- 10,000 a year, for the two driven wheels of a small indoor robot.
- Datum: the wheel's axis and middle plane.
- Rim: 51.4 mm across at its edges and 26.4 mm wide. Ten fins stand 1 mm out of it and reach 11.5 mm to each side of the middle plane.
- The axle runs 32 mm above the floor.
- The robot's body leaves 16 mm of room inward from the middle plane.
- Load: up to 3 N on a wheel, and 0.04 N m of drive torque, which is 1.25 N at the floor.
- Floors are smooth classroom floors and tabletops. Falls from desks happen.
- It is fitted by hand, without glue, and must not creep sideways off the rim.

Grip on smooth floors and fitting by hand both point to a soft, stretchable material, so this is natural rubber, pressed in a mould with four tread segments.

The outside is 64 mm, from the 32 mm axle height, and 27 mm wide. The bore is 50.3 mm. On the 51.4 mm rim it stretches by 1.1 / 50.3 = 2.2%, which holds the tyre without glue.

Inside, a 23 mm wide channel leaves a 2 mm bead at each edge. The beads sit outside the rim's fins, which stop them from moving inward. The channel also leaves only 1.5 mm of rubber under the tread, so the tyre gives a little in a fall, and the beads can be stripped off the mould's core.

The tread is 1 mm deep, in four rows of 24 blocks: chevrons in the middle and staggered blocks at the shoulders. The outer edges are rounded to 1.5 mm.

The part in CadQuery (millimetres):

```python
"""Tyre."""

import math
import cadquery as cq

ROOT_R = 0.6
WHEEL_D = 64
WHEEL_W = 27
TREADS, TREAD_H, TREAD_L, CHEVRON = 24, 1, 6, 3
CENTRE_ROW, SHOULDER_ROW, SHOULDER_R = (0.8, 6), (8, 13.3), 1.5
TYRE_WALL, BEAD_W, STRETCH = 1.5, 2, 1.1
RIM_D = 51.4


def ring(inner, outer, width, r):
    """A ring about Z, centred on its width, with all its rims rounded."""
    return (
        cq.Workplane("XY", origin=(0, 0, -width / 2))
        .circle(outer)
        .circle(inner)
        .extrude(width)
        .edges("%CIRCLE")
        .fillet(r)
    )


def tread_blocks():
    """One pitch of the tread: a chevron between two staggered shoulder blocks."""
    (c0, c1), step = CENTRE_ROW, math.pi * WHEEL_D / TREADS
    (s0, s1) = SHOULDER_ROW
    base = cq.Workplane("YZ", origin=(WHEEL_D / 2 - TREAD_H - TYRE_WALL / 2, 0, 0))
    corners = [
        (CHEVRON / 2 - TREAD_L / 2, c0),
        (CHEVRON / 2 + TREAD_L / 2, c0),
        (TREAD_L / 2 - CHEVRON / 2, c1),
        (-TREAD_L / 2 - CHEVRON / 2, c1),
    ]
    blocks = (
        base.polyline(corners).close()
        .polyline([(u, -v) for u, v in corners]).close()
        .extrude(2 * TYRE_WALL)
    )
    for side, shift in ((-1, -0.1 * step), (1, 0.4 * step)):
        shoulder = (
            base.pushPoints([(0, side * (s0 + s1) / 2)])
            .rect(TREAD_L, s1 - s0)
            .extrude(2 * TYRE_WALL)
            .rotate((0, 0, 0), (0, 0, 1), math.degrees(2 * shift / WHEEL_D))
        )
        blocks = blocks.union(shoulder)
    crown = (
        cq.Workplane("XY", origin=(0, 0, -WHEEL_W / 2))
        .circle(WHEEL_D / 2)
        .extrude(WHEEL_W)
        .edges("%CIRCLE")
        .fillet(SHOULDER_R)
    )
    return blocks.intersect(crown, clean=True).val()


root, bore = WHEEL_D / 2 - TREAD_H, (RIM_D - STRETCH) / 2
tyre = ring(bore, root, WHEEL_W, ROOT_R).cut(
    ring(bore - TYRE_WALL, root - TYRE_WALL, WHEEL_W - 2 * BEAD_W, 1)
)

blocks = tread_blocks()
treads = (
    cq.Workplane("XY")
    .polarArray(0, 0, 360, TREADS)
    .eachpoint(lambda loc: blocks.moved(loc))
)

result = tyre.union(treads)
```
